Design the front half of an electric gripper's body; 4,000 a year. The back half has the same outline, pivots and guide.

Datum: centre line x = 0, tool face y = 0, parting plane z = 0.

- Bracket: saddle at y = 8.5, lugs at x = ±28, M4 screws at y = 22, z = 10.
- Back half: M3 threads at (±17.5, 27) and (±13.5, 38).
- Motor: 18 mm across from y = 30 to 42, then 22 mm across to y = 88.
- Drive block: 30 mm wide, up to z = 16, y = 88 to 108, M3 thread at (0, 96).
- Finger pins: 4 mm at (±17.2, 122) and (±7.7, 138.5), ending at z = 18, with up to 250 N each. The links swing out sideways ahead of y = 111, below z = 13.5. The inner links reach z = 9.1.
- Crosshead: a blade 3.4 mm wide, up to z = 16, slides between y = 108.7 and 133.3 and pushes sideways with 55 N.
- Nose spacer: ends at z = 14, M3 thread at (0, 140).
- Cable gland: M8 × 1 at x = 28, y = 64, z = 7.

One casting has to enclose the motor and also carry the finger pivots in line. Die-cast A380 gives both, and since the back half shares the outline, one die serves the two and only the drilling differs.

The shell is 19 mm deep. Its walls are 3 mm, but 2.5 mm at the milled foot, under the decorative line round the screws and where the sides slant outward, and 2.3 mm at the shoulders, at y = 105, with 1° of draft outside and 1.5° inside. Round the fingers there are no side walls, only a cheek 5 mm thick, from z = 14 to 19. The extra thickness is for the guide: a groove 3.5 mm wide and 2.3 mm deep gives the blade 0.1 mm of play and leaves 2.7 mm of metal, or 2.2 mm under the decorative line across the head. The outer pins reach 4 mm into the cheek, so 250 N on 4 × 4 mm is 16 MPa.

Bosses carry the inner pivots down to z = 9.3, just clear of the inner links. Others take the four M3 screws, whose heads are sunk in the front. The foot is milled flat at y = 8.5, because a drafted cast face would not stand square on the saddle. A 2.5 mm vent lies 16 mm behind the cable.

CAD program (CadQuery, mm):

```python
"""Gripper front shell. Both shells come from one die. The front one takes the heads of the shell screws and the cable, the back one the bracket's dowels."""

from math import radians, tan
import cadquery as cq

SUNK_HEAD = {2.5: 4.7, 3: 5.6, 4: 7.5}  # DIN 965
DRAFT = 1
CORE_DRAFT = 1.5
GRIP_X = 28
GRIP_SIDE = [(GRIP_X, 8, 6), (GRIP_X, 91, 20), (37, 105, 14), (37, 130, 22), (20, 146, 24)]
GRIP_HALF, GRIP_WALL, GRIP_MOUTH, GRIP_CHEEK = 19, 3, 110, 14
BRACKET_X = GRIP_X
LUG_SCREW = (22, 10)
GRIP_FOOT = 8.5
FOOT_DOWEL, FOOT_DOWELS = (3, 8), ((7, 8), (-7, 8))  # pressed into the saddle, they enter the back shell at x, z
SHELL_SCREWS = [(side * x, y) for x, y in ((17.5, 27), (13.5, 38)) for side in (1, -1)]
SHIELD, HEAD_SEAM = (22.5, 34), 109  # the seam round the screws: radius, y; the one across the head
NOSE_Y = 140
VENT = 2.5
VENT_BACK = 16
GRIP_CABLE_Y = 64
GRIP_CABLE_Z = 7
GRIP_GLAND = (8, 1, 4.5, 11)
OUTER_PIVOT, INNER_PIVOT = (17.2, 122), (7.7, 138.5)
LINK_PLATE = 3
LINK_PIN = 4
LINK_PLAY = 0.03
INNER_GAP = 6.1
BLOCK_Y = 88
BLOCK_LENGTH = 20
BLOCK_SCREW = 8
GUIDE = (3.5, 2.3)
GUIDE_Y = (107, 134)
GRIP_BOARD_AT = (0, 64.5, 13.2)
GRIP_BOARD_HOLES = ((20, 18), (-20, -18))
GRIP_BOARD_BOSSES = [(-x, GRIP_BOARD_AT[1] + y, GRIP_BOARD_AT[2]) for x, y in GRIP_BOARD_HOLES]


def slope(angle):
    return tan(radians(angle))


def outline(corners):
    """A polygon; a corner's third number is its radius."""
    sketch = cq.Sketch().polygon([c[:2] for c in [*corners, corners[0]]])
    for x, y, r in (c for c in corners if len(c) == 3):
        sketch = sketch.reset().vertices(cq.NearestToPointSelector((x, y, 0))).fillet(r)
    return sketch.reset()


def grip_outline(inset=0, end=None):
    side = [(x - inset, y + inset * (k == 0), r - inset) for k, (x, y, r) in enumerate(GRIP_SIDE)]
    side = [*side[:2], side[2][:2], (side[2][0], end)] if end else side
    return [*side, *((-c[0], *c[1:]) for c in side[::-1])]


def shell_skin():
    shield_seam = cq.Solid.makeTorus(SHIELD[0], 0.8, cq.Vector(0, SHIELD[1], GRIP_HALF + 0.3), cq.Vector(0, 0, 1))
    head_seam = (
        cq.Workplane("YZ", origin=(0, HEAD_SEAM, GRIP_HALF + 0.3))
        .circle(0.8)
        .extrude(1.5 * GRIP_X, both=True)
    )
    return (
        cq.Workplane("XY")
        .placeSketch(outline(grip_outline()))
        .extrude(GRIP_HALF, taper=DRAFT)
        .faces(">Z")
        .edges()
        .fillet(2.5)
        .cut(shield_seam)
        .cut(head_seam)
    )


def shell_room():
    floor, block_end = GRIP_HALF - GRIP_WALL, BLOCK_Y + BLOCK_LENGTH + 0.1

    def boss(r, x, y, top):
        height = floor - top
        return cq.Solid.makeCone(r, r + height * slope(2), height, cq.Vector(x, y, top), cq.Vector(0, 0, 1))

    block_seat = cq.Workplane("XY", origin=(0, block_end + 10, GRIP_CHEEK)).box(100, 20, 5, centered=(True, True, False))
    mouth = cq.Workplane("XY").center(0, GRIP_MOUTH + 25).rect(100, 50).extrude(GRIP_CHEEK, taper=3)
    lugs = (
        cq.Sketch()
        .push([(2 - GRIP_X, LUG_SCREW[0]), (GRIP_X - 2, LUG_SCREW[0])])
        .rect(7, 7)
        .reset()
        .push([(x, GRIP_FOOT + FOOT_DOWEL[1] / 2) for x, _ in FOOT_DOWELS])
        .rect(2 * FOOT_DOWEL[0], FOOT_DOWEL[1])
        .reset()
        .vertices()
        .fillet(1.5)
        .reset()
    )
    room = (
        cq.Workplane("XY")
        .placeSketch(outline(grip_outline(GRIP_WALL, GRIP_MOUTH + 2)))
        .extrude(floor, taper=CORE_DRAFT)
        .cut(block_seat)
        .union(mouth)
        .cut(cq.Workplane("XY").placeSketch(lugs).extrude(floor, taper=-CORE_DRAFT))
    )
    for x, y in SHELL_SCREWS:
        room = room.cut(boss(2.8, x, y, 0))
    for side in (1, -1):
        room = room.cut(boss(3.8, side * INNER_PIVOT[0], INNER_PIVOT[1], INNER_GAP + LINK_PLATE + 0.2))
    for x, y, z in GRIP_BOARD_BOSSES:
        room = room.cut(boss(2.5, x, y, z))
    return room


below_foot = cq.Workplane("XY").box(100, GRIP_FOOT, 100, centered=(True, False, True))
guide = (
    cq.Workplane("XY", origin=(0, sum(GUIDE_Y) / 2, GRIP_CHEEK))
    .slot2D(GUIDE_Y[1] - GUIDE_Y[0] + GUIDE[0], GUIDE[0], 90)
    .extrude(GUIDE[1])
)
pivots = (
    cq.Workplane("XY")
    .pushPoints([(side * x, y) for x, y in (OUTER_PIVOT, INNER_PIVOT) for side in (1, -1)])
    .circle((LINK_PIN + LINK_PLAY) / 2)
    .extrude(GRIP_HALF + 1)
)
shell = shell_skin().cut(shell_room()).cut(below_foot).cut(guide).cut(pivots)

shell = (
    shell.copyWorkplane(cq.Workplane("XY", origin=(0, 0, GRIP_HALF)))
    .pushPoints([(0, BLOCK_Y + BLOCK_SCREW), (0, NOSE_Y), *SHELL_SCREWS])
    .cskHole(3 + 0.2, SUNK_HEAD[3], 90)
)

for side in (1, -1):
    shell = shell.cut(
        cq.Workplane("YZ", origin=(side * BRACKET_X, *LUG_SCREW)).circle(2).extrude(7, both=True)
    )

for y, d in ((GRIP_CABLE_Y, GRIP_GLAND[0]), (GRIP_CABLE_Y - VENT_BACK, VENT)):
    shell = shell.cut(
        cq.Workplane("YZ", origin=(GRIP_X, y, GRIP_CABLE_Z)).circle(d / 2).extrude(6, both=True)
    )

result = shell
```
